- Joins a drone's motor to its arm and houses the speed controller.
- Datum: motor axis, at the height of the arm's axis; x outward.
- Arm: carbon tube, 30 mm outside and 27 inside, ending at x = -53, with a 3.2 mm key hole in its underside at x = -61.
- Motor: base 87.9 mm across and 6 mm thick, top face at z = +12.5; four M4 threads on a 75 mm circle at 45 degrees, open below. Five 12 mm holes in the base pass air. The rotor's bell, 89 mm across, turns above it from z = +14.
- Controller: 60 x 36 x 13 mm, centred at x = 4, underside at z = -10; M3 threads below at ±22 mm from its centre. It needs cooling air.
- Its supply plug, 16 x 10 mm, arrives through the tube. A push-in rubber bush, for a 20 mm hole in a 9 mm wall and 18 mm inside, keeps its leads off the metal.
- Lamp, 26 x 39 mm: under the arm at x = -43, top at z = -19, two M3 screws at y = ±11, wired to the controller.
- Thrust 137 N, torque 5 N m; outdoors.
- 600 a year.

The motor's seat and the tube's bore must stay square to each other under thrust, so both are cut in one piece of 7075, milled from bar in three set-ups.

The pod is 92 mm across with 2 mm walls and a 1.5 mm floor. The motor's base drops into an 88 mm seat. Four bosses carry its screws, whose heads are sunk 8 mm into the underside.

The tube enters 47 mm. A sleeve 35 mm across, slit on both sides, clamps it with four M3 screws, and one short screw from below keys it against turning.

From the tube a 20 mm way leads to the controller, since the plug measures 18.9 mm across its corners. The bush leaves 18 mm, so the corners press 0.4 mm into its rubber as the plug goes through. Two slots of 36 x 12 mm beside the controller let air in. Under the neck a flat pad takes the lamp, with a 6.5 mm hole for its wires.

CAD program (build123d, mm):

```python
"""Motor mount."""

from math import sqrt
from build123d import *

ROOT_S = -294  # the arm's inner end, from the motor's axis; the tube starts TUBE_X further out
CORNERS = [(-1, -1), (1, -1), (1, 1), (-1, 1)]
CLEAR = {2.5: 2.9, 3: 3.4, 4: 4.5}
PITCH = {2.5: 0.45, 3: 0.5, 4: 0.7, 5: 0.8}
TAP_DEPTH, PILOT_DEPTH = 9, 11  # blind M3 holes
LEAD_IN = 0.3
TUBE_L = 238
TUBE_X = 3
TUBE_BORE = 30.1
TUBE_LEAD_IN = 0.5
KEY_IN = 8
SLEEVE_D = 35
LUG_Y, LUG_H, LUG_FILLET, CLAMP_Y, SLIT = 25, 13, 4.2, 21, 1.5
POD_D, POD_BOTTOM, POD_TOP, POD_WALL, POD_FLOOR = 92, -11.5, 12.5, 2, 1.5
POD_SCREW_R, POD_BOSS, POD_SINK = 37.5, 11, 8
MOUNT_END, NECK_X, NECK_W, NECK_CHAMFER, NECK_BLEND, PAD_START, PAD_X, PAD_Z = -100, -69, 39, 4.5, 5.4, -57, -29, -19
MOUNT_CLAMPS, MOUNT_SLIT_X = [-88, -78], -71
TUBE_END = ROOT_S + TUBE_X + TUBE_L
NECK_WAY = 20
NECK_DROP = 1
AIR_SLOT, AIR_SLOT_Y = (36, 12), 27  # cooling air comes in through the floor and the motor's base, and leaves under the bell's skirt
ESC_X = 4
ESC_SCREW = 22
LAMP_X = (PAD_START + PAD_X) / 2
LAMP_SCREW_Y = 11
LAMP_WIRE = 6
LAMP_THREAD = (5.5, 7)
LAMP_HOLE = 6.5
BASE_T = 6
UP = (Align.CENTER, Align.CENTER, Align.MIN)
DOWN = (Align.CENTER, Align.CENTER, Align.MAX)


def facing(at, way):
    """At that point, with z along way."""
    return Plane(at, z_dir=way).location


def square(circle):
    """Four holes on that circle, at 45 degrees."""
    return [(sx * circle / sqrt(8), sy * circle / sqrt(8)) for sx, sy in CORNERS]


def tapped(*places, d=3, depth=TAP_DEPTH, pilot=PILOT_DEPTH):
    """Blind tapped holes below these places in the part being built, with the pilot drill's run-out."""
    return [place * Solid.make_cylinder(r, h, Plane.XY.offset(-h)) for place in places for r, h in ((d / 2, depth), ((d - PITCH[d]) / 2, pilot))]


def lead_ins(*places, d, size=LEAD_IN):
    """Chamfers in the mouths of the bores below these places."""
    return [place * Solid.make_cone(d / 2, d / 2 + size, size, Plane.XY.offset(-size)) for place in places]


def clamp_section(sides):
    """A sleeve for the arm tube with a lug on those sides."""
    with BuildSketch() as section:
        Circle(SLEEVE_D / 2)
        for side in sides:
            with Locations((side * LUG_Y / 2, 0)):
                Rectangle(LUG_Y, LUG_H)
        fillet([v for v in section.vertices() if abs(abs(v.Y) - LUG_H / 2) < 1e-4 and abs(v.X) < LUG_Y - 1], LUG_FILLET)
    return section.sketch


def clamp_holes(places):
    """Spot face, clearance above the slit and thread below it."""
    return [Pos(x, y, z) * Solid.make_cylinder(d / 2, h) for x, y in places for d, z, h in ((6, LUG_H / 2, 10), (CLEAR[3], 0, 10), (3, -SLEEVE_D / 2, SLEEVE_D / 2))]


def pod_screws():
    return square(2 * POD_SCREW_R)


section, room = clamp_section([-1, 1]), POD_D / 2 - POD_WALL
with BuildPart() as mount:
    with Locations((NECK_X, 0, PAD_Z)):
        Box(PAD_X - NECK_X, NECK_W, SLEEVE_D / 2 - PAD_Z, align=(Align.MIN, Align.CENTER, Align.MIN))
    chamfer(mount.edges().filter_by(Axis.X).group_by(Axis.Z)[-1], NECK_CHAMFER)
    with BuildSketch(Plane.YZ.offset(NECK_X)):  # the neck's underside stays round as far as the lamp's pad
        Rectangle(NECK_W, -PAD_Z, align=(Align.CENTER, Align.MAX))
        add(section, mode=Mode.SUBTRACT)
    extrude(amount=PAD_START - NECK_X, mode=Mode.SUBTRACT)
    with Locations((0, 0, POD_BOTTOM)):
        Cylinder(POD_D / 2, POD_TOP - POD_BOTTOM, align=UP)
    with Locations((0, 0, POD_TOP)):  # clear of the bell
        Cylinder(POD_D / 2, 10, align=UP, mode=Mode.SUBTRACT)
    fillet([e for e in mount.edges().filter_by(Axis.Z) if abs(e.length - (POD_TOP - POD_BOTTOM)) < 1e-3 and e.center().X < 0], NECK_BLEND)
    extrude(Plane.YZ.offset(MOUNT_END) * section, amount=NECK_X - MOUNT_END)
    with BuildSketch(Plane.XY.offset(-LUG_H / 2)):  # the lugs blend into the neck
        with Locations((NECK_X, 0)):
            Rectangle(NECK_BLEND, NECK_W + 2 * NECK_BLEND, align=(Align.MIN, Align.CENTER))
        with Locations(*[(NECK_X + NECK_BLEND, side * (NECK_W / 2 + NECK_BLEND)) for side in (-1, 1)]):
            Circle(NECK_BLEND, mode=Mode.SUBTRACT)
    extrude(amount=LUG_H)
    with Locations((0, 0, POD_TOP - BASE_T)):  # seat of the motor's base
        Cylinder(room, BASE_T, align=UP, mode=Mode.SUBTRACT)
    with BuildSketch(Plane.XY.offset(POD_BOTTOM + POD_FLOOR)) as well:
        Circle(room)
        with PolarLocations(room, 4, 45):
            SlotCenterToCenter(2 * (room - POD_SCREW_R), POD_BOSS, mode=Mode.SUBTRACT)
        fillet([v for v in well.vertices() if abs(Vector(v.X, v.Y).length - room) < 1e-3 and abs(v.Y) > 1], 4.2)
    extrude(amount=POD_TOP - POD_BOTTOM - POD_FLOOR, mode=Mode.SUBTRACT)
    with BuildSketch(Plane.YZ.offset(MOUNT_END)):
        Circle(TUBE_BORE / 2)
    extrude(amount=TUBE_END - MOUNT_END, mode=Mode.SUBTRACT)
    with BuildSketch(Plane.YZ.offset(TUBE_END)):
        with Locations((0, -NECK_DROP)):
            Circle(NECK_WAY / 2)
    extrude(amount=-room + 3 - TUBE_END, mode=Mode.SUBTRACT)
    with Locations((MOUNT_SLIT_X, 0, 0)):
        Box(40, 3 * LUG_Y, SLIT, align=(Align.MAX, Align.CENTER, Align.CENTER), mode=Mode.SUBTRACT)
    add(clamp_holes([(x, side * CLAMP_Y) for x in MOUNT_CLAMPS for side in (-1, 1)]), mode=Mode.SUBTRACT)
    add(lead_ins(facing((MOUNT_END, 0, 0), (-1, 0, 0)), d=TUBE_BORE, size=TUBE_LEAD_IN), mode=Mode.SUBTRACT)
    with Locations((TUBE_END - KEY_IN, 0, 0)):  # for the tube's key screw
        Cylinder(1.5, SLEEVE_D, align=DOWN, mode=Mode.SUBTRACT)
    with BuildSketch(Plane.XY.offset(POD_BOTTOM)), GridLocations(0, 2 * AIR_SLOT_Y, 1, 2):
        SlotOverall(*AIR_SLOT)
    extrude(amount=POD_FLOOR, mode=Mode.SUBTRACT)
    with Locations(*[facing((x, y, POD_BOTTOM), (0, 0, -1)) for x, y in pod_screws()]):
        CounterBoreHole(CLEAR[4] / 2, 3.75, POD_SINK, 20)
    with Locations((ESC_X - ESC_SCREW, 0, POD_BOTTOM), (ESC_X + ESC_SCREW, 0, POD_BOTTOM)):
        Cylinder(CLEAR[3] / 2, 6, mode=Mode.SUBTRACT)
    with Locations((LAMP_X + LAMP_WIRE, 0, PAD_Z)):
        Cylinder(LAMP_HOLE / 2, 10, align=UP, mode=Mode.SUBTRACT)
    add(tapped(*[facing((LAMP_X, side * LAMP_SCREW_Y, PAD_Z), (0, 0, -1)) for side in (-1, 1)], depth=LAMP_THREAD[0], pilot=LAMP_THREAD[1]), mode=Mode.SUBTRACT)

result = mount.part
```
